An instrument pod hangs under an underwater vehicle and comes off by hand. This piece stays on the pod and locates it on the vehicle's base. 600 a year, sea water.

Measure from the base's face toward the pod.
- Base: a central recess 26 mm across and 5.5 mm deep, an O-ring of 50 mm bore and 1.5 mm cord in its face, and a 4 mm dowel on a 19 mm radius at 0°, standing 8 mm out.
- Lock ring: acetal, threaded to the base. It pulls from the pod's side with a lip of 46.4 mm bore, whose bearing face lies at 3 mm; its outer end is at 8 mm. It has 60.4 mm inside round the lip's seat, must turn freely and stays on the pod.
- Pod lid: face at 10 mm, M3 threads on a 16.5 mm radius at 40, 140 and 270°.
- A connector on the axis needs 16 mm clear.

The vehicle stands on the pod: 80 N.

The lock ring defines the shape: a 56 mm flange, 3 mm thick, for its lip to pull on, and a 46 mm neck behind it for the lip to turn round. The neck ends at 10 mm, which leaves 2 mm between ring and lid, so the ring spins freely but can't come off. The flange also covers the O-ring, whose spring keeps the lock ring tight.

In front, a 25.8 mm pilot centres the piece in the recess. A 4.2 mm blind hole, 8.5 mm deep, takes the dowel, so the connector meets its mate the right way round. A 20 mm bore clears the connector.

Three M3 cap screws hold the foot to the lid. Their heads sink below the face into 6.2 mm wells, with 6.5 mm of material under them. The uneven angles allow one position only.

80 N is little for these sections. Acetal doesn't corrode and turns cleanly from bar. The ring is acetal too, and the two rub and wear more than acetal on steel or nylon, but that does for a ring turned now and then by hand.

The part in FreeCAD (millimetres):

```python
"""Pod foot. The base's face lies at z = 9, and z runs toward the pod."""

import math
import FreeCAD as App
import Part
from FreeCAD import Vector

KEEL_Z = 52
sin = lambda degrees: math.sin(math.radians(degrees))
cos = lambda degrees: math.cos(math.radians(degrees))
MOUNT_T = 9
FOOT_FLANGE, FOOT_T, FOOT_D, FOOT_PCR = 56, 3, 46, 16.5
FOOT_SCREWS = (40, 140, 270)
DOWEL_D = 4
DOWEL_R = 19
DOWEL_OUT = 8
RECESS_D = 26
RECESS_Z = 3.5
POD_TOP = 29
POD_LID = 4


def polar(radius, angle, z=0):
    return Vector(radius * cos(angle), radius * sin(angle), z)


def post(at, height, d):
    """A round post, d across, that rises from at."""
    return Part.makeCylinder(d / 2, height, at)


def turn(points):
    wire = Part.makePolygon([Vector(r, 0, z) for r, z in [*points, points[0]]])
    return Part.Face(wire).revolve(Vector(0, 0, 0), Vector(0, 0, 1), 360)


POD_FOOT_TOP = KEEL_Z - POD_TOP - POD_LID
FOOT_GRIP = 6.5


def foot_profile(top):
    pilot, tip = RECESS_D / 2 - 0.1, RECESS_Z + 0.3
    return [(10, tip), (pilot - 0.4, tip), (pilot, tip + 0.4), (pilot, MOUNT_T), (FOOT_FLANGE / 2 - 0.4, MOUNT_T), (FOOT_FLANGE / 2, MOUNT_T + 0.4), (FOOT_FLANGE / 2, MOUNT_T + FOOT_T), (FOOT_D / 2, MOUNT_T + FOOT_T),
            (FOOT_D / 2, top - 0.5), (FOOT_D / 2 - 0.5, top), (10, top)]


top = POD_FOOT_TOP

foot = turn(foot_profile(top))
cuts = [post(Vector(DOWEL_R, 0, MOUNT_T), DOWEL_OUT + 0.5, DOWEL_D + 0.2)]
for a in FOOT_SCREWS:
    at = polar(FOOT_PCR, a, MOUNT_T)
    head = post(at, top - FOOT_GRIP - MOUNT_T, 6.2)
    shank = post(at, top + 1.5 - MOUNT_T, 3.4)
    cuts.append(head.fuse(shank))
for c in cuts:
    foot = foot.cut(c)

result = foot.removeSplitter()
Part.show(result)
```
